- Carries leads from nose to tail under a side beam of a spraying drone, and guards them from chafing and spray.
- Datum: the beam's mid-length and the middle of its 30 mm wide underside.
- The beam has M4 threads 5 mm outboard of that middle, at 130 mm ahead and 70 mm behind.
- Inside: two 7 mm power leads side by side, and under them two signal or feed leads of up to 6 mm. They come in and go out at the ends.
- Frame plates start 188 mm ahead and 188 mm behind. Leads need room to swing in before them.
- Nothing may stand out past the beam's outer face.
- Load: its own weight and the leads', with rotor vibration.
- 800 a year.

Nothing loads this but a few leads, so I look for a stock section that needs only sawing, drilling and deburring. Extruded PVC box, 20 x 28 mm with a 1.5 mm wall, leaves 17 x 25 mm inside. Two 7 mm leads take 14 mm of the width, and the smaller pair fits below them. PVC insulates, doesn't corrode and needs no finish.

With its screws 5 mm outboard of the beam's middle, a 20 mm box ends flush with the beam's outer face. At 300 mm long it stops 38 mm short of the plates at both ends, where the leads turn in.

The screws go up through 4.5 mm holes in the top wall, with their heads inside. Opposite each is a 9 mm hole that lets the 7.6 mm head and the key through. All four holes are drilled in one jig.

Left as cut, the sawn ends and the 9 mm holes would have sharp edges, which would chafe the leads as they shake. So the inner edges of both are rounded by 0.5 mm. A hooked deburring blade does it, and reaches the holes' inner edges from outside.

The part in CadQuery (millimetres):

```python
"""Cable duct. Origin in the middle of the box, 5 mm outboard of the brief's datum and 14 mm under it; y runs aft and z up."""

import cadquery as cq

CLEAR = {3: 3.4, 4: 4.5, 5: 5.5, 6: 6.6, 8: 8.4}
DUCT = (20, 28)
DUCT_WALL = 1.5
DUCT_HALF = 150
DUCT_SCREWS = (-130, 70)
DUCT_EDGE = 0.5  # rounds the inner edges that the leads could chafe on


def box_tube(width, height, wall, half_length):
    """A box section along Y."""
    bore = cq.Workplane("XZ").rect(width - 2 * wall, height - 2 * wall).extrude(half_length, both=True)
    return cq.Workplane("XZ").rect(width, height).extrude(half_length, both=True).edges("|Y").fillet(wall).cut(bore)


def inner_edges(y0, y1, z0, z1):
    """Selects the edges that lie wholly between these limits and clear of the duct's outer sides."""
    x = (DUCT[0] - DUCT_WALL) / 2
    return cq.selectors.BoxSelector((-x, y0, z0), (x, y1, z1), boundingbox=True)


def make_cable_duct():
    screws = [(0, y) for y in DUCT_SCREWS]
    top = (DUCT[1] - DUCT_WALL) / 2  # middle of the upper wall
    ends = inner_edges(-DUCT_HALF - 1, -DUCT_HALF + 1, -top, top) + inner_edges(DUCT_HALF - 1, DUCT_HALF + 1, -top, top)
    floor = inner_edges(DUCT_SCREWS[0] - 10, DUCT_SCREWS[1] + 10, -top, -top + DUCT_WALL)
    return (
        box_tube(*DUCT, DUCT_WALL, DUCT_HALF)
        .copyWorkplane(cq.Workplane("XY"))
        .pushPoints(screws)
        .circle(CLEAR[4] / 2)
        .cutBlind(DUCT[1] / 2)
        .copyWorkplane(cq.Workplane("XY"))
        .pushPoints(screws)
        .circle(9 / 2)
        .cutBlind(-DUCT[1] / 2)
        .edges(ends + floor)
        .fillet(DUCT_EDGE)
    )


result = make_cable_duct()
```
